The bronze knob that holds down the vent cap on a buoy's hatch lid must not go overboard when it is unscrewed. A 4 mm stainless wire ties it to the lid, and we need the anchor for that wire, 20 a year. The lid is 6 mm mild steel; the cap at its centre is 98 mm across, and the anchor stands 105 mm from the centre. Expect a careless tug of 300 N, salt water, and gloved hands and boots passing over it.

A tug of 300 N is little for steel, so handling decides the shape. The eye is a 4 mm S235 plate standing only 19 mm above the lid, with a crown of 9 mm radius and flanks that slope down to a 28 mm base. With its edges rounded, nothing on it hooks a glove, and the long base gives the weld some length.

The hole is 8 mm, twice the wire, which leaves room after painting and lets the wire turn freely. It leaves at least 5 mm of steel round it; counted at that least wall, and less the rounded edges, the section beside the hole is 38.3 mm², or 7.8 MPa at 300 N straight up. A tug across the plate counts for more: caught at the very top, 19 mm up, it bends the steel to 78 MPa at the foot and about 98 MPa beside the hole, still well under the 235 MPa at which S235 yields.

It is mild steel like the lid, so it is welded on and painted with it, with no fastener through a watertight lid. Laser cutting makes outline and hole at once, from scraps of 4 mm plate. The laser leaves the edges square, though, and so they would catch a glove, chafe the wire and hold little paint. Those of the crown, the flanks and the hole are therefore rounded to 1 mm on both faces before the eye is welded on; those along the foot stay square for the weld.

CAD program (OpenSCAD, mm):

```openscad
// Lanyard eye, drawn lying flat: x runs along its foot from the middle, y is the height above the lid, and z goes through the plate.

$fn = 96;

eps = 0.01;
skin = 4;
lanyard_eye_r = 9;
lanyard_eye_z = 10;
lanyard_eye_d = 8;
lanyard_eye_round = 1;  // for gloves, the wire and the paint
foot = 14;  // half its length

// Where the right flank touches the crown, as an angle from x
touch = acos(lanyard_eye_r / norm([foot, lanyard_eye_z])) - atan2(lanyard_eye_z, foot);


// The rounds at both faces, centred on that radius
module rounds(r) {
    hull()
        for (z = [lanyard_eye_round, skin - lanyard_eye_round])
            translate([r, z]) circle(lanyard_eye_round, $fn = 32);
}

module crown() {
    rotate_extrude()
        hull() {
            square([lanyard_eye_r - lanyard_eye_round, skin]);
            intersection() {
                rounds(lanyard_eye_r - lanyard_eye_round);
                square([lanyard_eye_r + 1, skin]);
            }
        }
}

// A round crown whose two flanks run tangent to it, on past the foot
module lug() {
    hull()
        for (side = [0, 1])
            mirror([side, 0, 0])
                translate([0, lanyard_eye_z, 0])
                    rotate(touch)
                        for (along = [0, 2 * lanyard_eye_z])
                            translate([0, -along, 0]) crown();
}

module hole() {
    r = lanyard_eye_d / 2 + lanyard_eye_round;
    rotate_extrude()
        difference() {
            translate([0, -eps]) square([r, skin + 2 * eps]);
            rounds(r);
        }
}


// The crown, the flanks and the hole are rounded on both faces; the foot's edges, along x, stay square for the weld
difference() {
    lug();
    translate([-50, -50, -1]) cube([100, 50, skin + 2]);
    translate([0, lanyard_eye_z, 0]) hole();
}
```
